- One of two lengthwise members of an underwater crawler's frame (20 a year). They stand 236 apart and carry the lift.
- Datum: y aft from the middle, z from the floor, mm. A float closes the top at z 346.
- Main cross plates: 20 thick, y ±117, slotted from their tops down to z 296; M6 from above.
- End members: y ±290, under z 170; M6 from below.
- Bail foot: 140 x 20, 20 high, under the float; M6 at y ±35 and ±60; 2,000 N upward.
- Shelves: M6 at y ±378 and ±410, z 316.
- Lamp: M8 at y -402, z 182; its shade: M6 at y -377, z 211 and 229.
- Foam: M6 at y ±55, z 240, and at y -358 and -322, z 250.
- Weights: M6 at y 365 and 405, z 270.
- Up to six cables leave sideways near y 310, z 220.
- Sea water.

Most neighbours bolt to a face or an edge, so a routed 20 mm polypropylene plate takes them all without welding or a jig. It is 850 long and 176 high, 179 at its ends.

Slots from below, 20.9 wide, run up to z 296, where they meet the main plates' own slots. Extruded 20 mm sheet can come some 0.6 mm too thick, and then won't enter a slot of 20.3 mm. The program therefore draws each slot 0.3 mm wider than CROSS_T, which stands at 20.6 mm, the thickest plate. Measure the main plates' sheet before routing, and set CROSS_T to it: a 20.0 mm plate would have 0.9 mm of play in a 20.9 mm slot, and the ends would droop further in a lift before the slot closes. The cross plates' designer is asked to make every slot that takes this plate 0.3 mm wider than its sheet measures. Above each slot 40 mm remains, under a notch that sinks the screw head clear of the float. When the ends droop in a lift, the slot closes on the cross plate, which then takes the pressure.

The bail's foot sits in a recess at z 324. Its four screws share 2,000 N, 500 N each. A steel barrel nut spreads that over 10 x 13.4 mm, 3.7 MPa.

The cables leave through a 130 x 92 window with 25 mm corners. Only the lightly loaded lamp shade has threads cut straight into the plastic.

CAD program (build123d, mm):

```python
"""Long plate, lying flat: x runs aft from the middle, y up from the floor, and z through the thickness."""

from collections import namedtuple
from functools import cache
from build123d import *

SIDES = (-1, 1)
PITCH = {3: 0.5, 4: 0.7, 5: 0.8, 6: 1.0, 8: 1.25, 12: 1.5, 24: 1.5}  # M12 and M24 are fine threads
CLEAR = {3: 3.4, 4: 4.5, 5: 5.5, 6: 6.6, 8: 9.0}  # ISO 273, medium
Drilled = namedtuple("Drilled", "at along d depth tap tap_depth sink ream", defaults=(0, 0, 0, False))


def tapped(at, along, size, length, through=False):
    """A tapped hole; a blind one is drilled two pitches past its thread."""
    return Drilled(at, along, round(size - PITCH[size], 2), length + (4 if through else 2) * PITCH[size], size, length + 2 * PITCH[size] * through)


UP = (0, 0, 1)
FLOAT_Z = 346
PLATE_T, SLOT_PLAY, RELIEF_R, INSIDE_R = 20, 0.3, 5, 6
CROSS_T = 20.6  # the main plates' thickest sheet; set it to what theirs measures before routing
LONG_L = 850
LONG_Z = 170
MAIN_Y, END_Y, LAP_Z = 117, 290, 296
BARREL_HOLE = 9.9
BARREL_EDGE = 20
SHELF_Z = 306
SHELF_SCREW_YS = (378, 410)
BLOCK_BOLT_Y = 55
BLOCK_BOLT_Z = 240
BOW_ROD_YS = (-358, -322)
BOW_ROD_Z = 250
WEIGHT_Y = 385
WEIGHT_BOLT = 20
WEIGHT_BOLT_Z = 270
SOLE_L = 140
SOLE_Z = 324
SOLE_SCREW_YS = (-60, -35, 35, 60)
LAMP_Y = -402
LAMP_Z = 182
SHADE_SCREWS = ((25, 29), (25, 47))  # aft of and above the lamp's axis


def edge_hole(x, y, way, depth=BARREL_EDGE + 14, d=CLEAR[6], t=PLATE_T):
    """A bolt's way into the edge of a plate."""
    return Drilled((x, y, t / 2), (*way, 0), d, depth)


LONG_PLATE_BOLTS = [*[edge_hole(s * END_Y, LONG_Z, (0, 1)) for s in SIDES], *[edge_hole(y, SOLE_Z, (0, -1)) for y in SOLE_SCREW_YS]]
LAP_SEAT_Z = FLOAT_Z - 10
LONG_PLATE_HOLES = [*LONG_PLATE_BOLTS, *[edge_hole(s * MAIN_Y, LAP_SEAT_Z, (0, -1), LAP_SEAT_Z - LAP_Z + 1) for s in SIDES],
                    *[tapped((LAMP_Y + y, LAMP_Z + z, 0), UP, 6, PLATE_T, True) for y, z in SHADE_SCREWS]]


def outline(corners):
    """A sketch through corners (x, y, chamfer, radius)."""
    with BuildSketch() as sketch:
        with BuildLine():
            Polyline([c[:2] for c in corners], close=True)
        make_face()
        for x, y, *ease in corners:
            if ease:
                corner = sketch.vertices().sort_by_distance((x, y, 0))[0]
                chamfer(corner, ease[0]) if ease[0] else fillet(corner, ease[1])
    return sketch.sketch


def both_halves(corners):
    """The corners of a right half, followed by their mirror images."""
    return [*corners, *[(-x, *rest) for x, *rest in corners[::-1]]]


def drill(holes):
    """Cuts holes with their drill points, threads and countersinks."""
    tools = []
    for hole in holes:
        r, mouth = hole.d / 2, max(hole.d, hole.tap, hole.sink) / 2
        steps = [(mouth, hole.tap_depth), (r, hole.tap_depth)] if hole.tap else [(mouth, 0), (r, mouth - r)] if hole.sink else []
        shape = outline([(0, 0), *([] if hole.sink else [(mouth, 0)]), *steps, (r, hole.depth), (0, hole.depth + 0.6 * r)])
        tools.append(Plane(hole.at, z_dir=hole.along) * Solid.revolve((Plane.XZ * shape).face(), 360, Axis.Z))
    add(tools, mode=Mode.SUBTRACT)


def lap_slot(x, floor, way):
    """A slot for a crossing plate, open toward way."""
    with BuildSketch() as sketch:
        with Locations((x, floor + way * 100)):
            Rectangle(CROSS_T + SLOT_PLAY, 200)
        with Locations([(x + s * (CROSS_T / 2 - 1.5), floor + way * 4) for s in SIDES]):
            Circle(RELIEF_R)
    return sketch.sketch


def barrel_seats(bolts):
    return [Vector(b.at) + Vector(b.along) * BARREL_EDGE for b in bolts]


def round_holes(d, centres, mirrored=False):
    """Cuts circles out of the sketch in hand, on both sides of x = 0 if mirrored."""
    with Locations([(s * tuple(c)[0], tuple(c)[1]) for c in centres for s in (SIDES if mirrored else (1,))]):
        Circle(d / 2, mode=Mode.SUBTRACT)


@cache
def make_long_plate():
    def notch(y, half, z):
        return [(y + half, FLOAT_Z), (y + half, z, 0, INSIDE_R), (y - half, z, 0, INSIDE_R), (y - half, FLOAT_Z)]

    half = [(LONG_L / 2, LONG_Z - 3, 0, 4), (LONG_L / 2, FLOAT_Z), *notch(MAIN_Y, 15, LAP_SEAT_Z), *notch(0, SOLE_L / 2 + 8, SOLE_Z)[:2]]
    with BuildPart() as part:
        with BuildSketch():
            add(outline(both_halves([(END_Y + 30, LONG_Z, 0, 20), *half])))
            for s in SIDES:
                add(lap_slot(s * MAIN_Y, LAP_Z, -1), mode=Mode.SUBTRACT)
            with Locations((END_Y - 10, 256)):
                RectangleRounded(130, 92, 25, mode=Mode.SUBTRACT)  # the cables' way out
            round_holes(50, [(170, 258)], mirrored=True)
            round_holes(BARREL_HOLE, barrel_seats(LONG_PLATE_BOLTS))
            round_holes(CLEAR[6], [(y, SHELF_Z + PLATE_T / 2) for y in SHELF_SCREW_YS] + [(BLOCK_BOLT_Y, BLOCK_BOLT_Z)], mirrored=True)
            round_holes(CLEAR[6], [(WEIGHT_Y + s * WEIGHT_BOLT, WEIGHT_BOLT_Z) for s in SIDES] + [(y, BOW_ROD_Z) for y in BOW_ROD_YS])
            round_holes(CLEAR[8], [(LAMP_Y, LAMP_Z)])
        extrude(amount=PLATE_T)
        drill(LONG_PLATE_HOLES)
    return part.part


result = make_long_plate()
```
